- The deck carries six sliding racks. Datum: x from the instrument's centre, y from its front; top face z = 285.
- Lanes: 80 mm wide at x = -410; 160 mm at -290, -130, 30, 190 and 350.
- Rack bodies, 60.6 or 140.6 mm wide, hang below deck level; ribs, 71.4 or 151.4 mm wide, slide on top. Racks stop at y = 502.
- Guides, 18 mm wide, lie between and beside lanes, with screws at y = 102, 282, 462.
- Each lane's latch spring: M3 screws at y = 534.5 and 543.5.
- Frame: front y = 62, screws on the guide lines; rear y = 718, x = ±200; sides x = ±580, y = 114, 394, 674.
- Drip tray posts (295 and 405, 558); wash well (-210, 512 and 604), drain between; tubes (-545, 600); door stays below (±505, 366 and 394).
- Pressing tips puts 480 N on the lane at 30, centred between y = 165 and 349.
- Ethanol-wiped; 150 yearly.

Racks that hang through the deck turn it into a comb: six slots, open at the front, with 18 mm tongues between them. It is laser-cut from 8 mm 6061-T6, drilled and tapped in a jig, and black anodised.

The slots are 62 and 142 mm wide, which gives each rack body 0.7 mm of play per side. The ribs still bear 4.7 mm on each tongue. The slots end at y = 502, and that edge is the racks' stop.

Each tongue is screwed to the front frame through an M4 thread in its tip. Held only at the rear, it would see 240 N × 337 mm / (18 × 8² / 6) = 420 MPa when the front tip tray is pressed, and would bend for good. Held at both ends, it shares the load with the guide on top and with the rack, which is much stiffer. The remaining sag is to be tested.

Behind the slots the plate carries latch springs, drip tray and wash well. Threads go right through, except those in the edges, which are 11 mm deep.

The model, in build123d:

```python
"""Deck. Its top face is drawn at z = 0, which is z = 285 in the instrument; x and y are the instrument's."""

from build123d import *

RIB_X = (-505, -250, 0, 250, 505)
FLAP_STAY = ((380, 265), (33, 214))  # pin on the frame, pin on the door, as (y, z)
FRAME_X = 580
PLATE = 8
DECK_Z = 285
FRONT_Y = 54
WALL_Y = 718
DECK_Y = FRONT_Y + PLATE
LANE = 160
GUIDE_WIDTH = 18
BOTTLE_X, REAGENT_X, TIP_X, PROCESS_X, WASTE_X = -410, (-290, -130), 30, 190, 350
SHALLOW = 28
DEEP = 70
LANES = [(BOTTLE_X, LANE / 2, SHALLOW), *((x, LANE, SHALLOW) for x in (*REAGENT_X, PROCESS_X)), (TIP_X, LANE, DEEP), (WASTE_X, LANE, DEEP)]
GUIDE_X = sorted({x + s * pitch / 2 for x, pitch, _ in LANES for s in (-1, 1)})
RACK_Y = (27, 502)
PARK_Y, WASH_X = 558, -210
TUBE_HOLE = (-545, 600)
PITCH = {3: 0.5, 4: 0.7, 5: 0.8, 6: 1, 8: 1.25}  # metric coarse
LEFT = (-1, 0, 0)
RIGHT = (1, 0, 0)
FRONT = (0, -1, 0)
BACK = (0, 1, 0)
UP = (0, 0, 1)
BELOW = (Align.CENTER, Align.CENTER, Align.MAX)
CUT, SIDES = Mode.SUBTRACT, (-1, 1)


def grid(du, dv, at=(0, 0), nu=2, nv=2):
    return [(at[0] + du * (i - (nu - 1) / 2), at[1] + dv * (j - (nv - 1) / 2)) for i in range(nu if du else 1) for j in range(nv if dv else 1)]


def on(way, level, points=((0, 0),)):
    """Places on the face that looks along way; the points are the other two coordinates, in the order x, y, z."""
    k = [abs(v) for v in way].index(1)
    return [Location(Plane((*p[:k], level, *p[k:]), x_dir=BACK if k == 0 else RIGHT, z_dir=way)) for p in points]


FINGER_SCREWS = [(x, DECK_Z - PLATE / 2) for x in GUIDE_X]
DECK_SCREWS = grid(280, 0, (394, DECK_Z - PLATE / 2), nu=3)
DECK_REAR_SCREWS = grid(400, 0, (0, DECK_Z - PLATE / 2))
STAY_SCREWS = grid(0, 28)
GUIDE_SCREWS, DETENT_SCREWS = grid(0, 180, (0, 282), nv=3), grid(0, 9, (0, 37))
TRAY_SCREWS = grid(110, 0)
WASH_SCREWS = grid(0, 92)


def span(u0, u1, v0, v1, r=0, mode=Mode.ADD):
    """A rectangle between its edges."""
    with Locations(((u0 + u1) / 2, (v0 + v1) / 2)):
        RectangleRounded(abs(u1 - u0), abs(v1 - v0), r, mode=mode) if r else Rectangle(abs(u1 - u0), abs(v1 - v0), mode=mode)


def holes(spots, d, depth):
    with Locations(*spots):
        Cylinder(d / 2, depth, align=BELOW, mode=CUT)


def tapped(spots, size, depth):
    """Blind threads, drilled three pitches deeper."""
    holes(spots, size - PITCH[size], depth + 3 * PITCH[size])
    holes(spots, size, depth)


with BuildPart() as p:
    with BuildSketch():
        span(-FRAME_X, FRAME_X, DECK_Y, WALL_Y)
        for x, pitch, _ in LANES:
            span(x - (pitch - GUIDE_WIDTH) / 2, x + (pitch - GUIDE_WIDTH) / 2, 0, RACK_Y[1], 4, CUT)
        with Locations((WASH_X, PARK_Y), TUBE_HOLE):
            Circle(8, mode=CUT)
    extrude(amount=-PLATE)
    holes(on(UP, 0, [(x, y) for x in GUIDE_X for _, y in GUIDE_SCREWS] + [(WASTE_X + u, PARK_Y) for u, _ in TRAY_SCREWS]), 4, PLATE)
    holes(on(UP, 0, [(WASH_X, PARK_Y + v) for _, v in WASH_SCREWS]), 4, PLATE)
    holes(on(UP, 0, [(s * RIB_X[-1], FLAP_STAY[0][0] + v) for s in SIDES for _, v in STAY_SCREWS]), 4, PLATE)
    holes(on(UP, 0, [(x, RACK_Y[1] + v) for x, _, _ in LANES for _, v in DETENT_SCREWS]), 3, PLATE)
    for way, level, points in ((FRONT, DECK_Y, FINGER_SCREWS), (BACK, WALL_Y, DECK_REAR_SCREWS), (LEFT, -FRAME_X, DECK_SCREWS), (RIGHT, FRAME_X, DECK_SCREWS)):
        tapped(on(way, level, [(u, -PLATE / 2) for u, _ in points]), 4, 11)

result = p.part
```
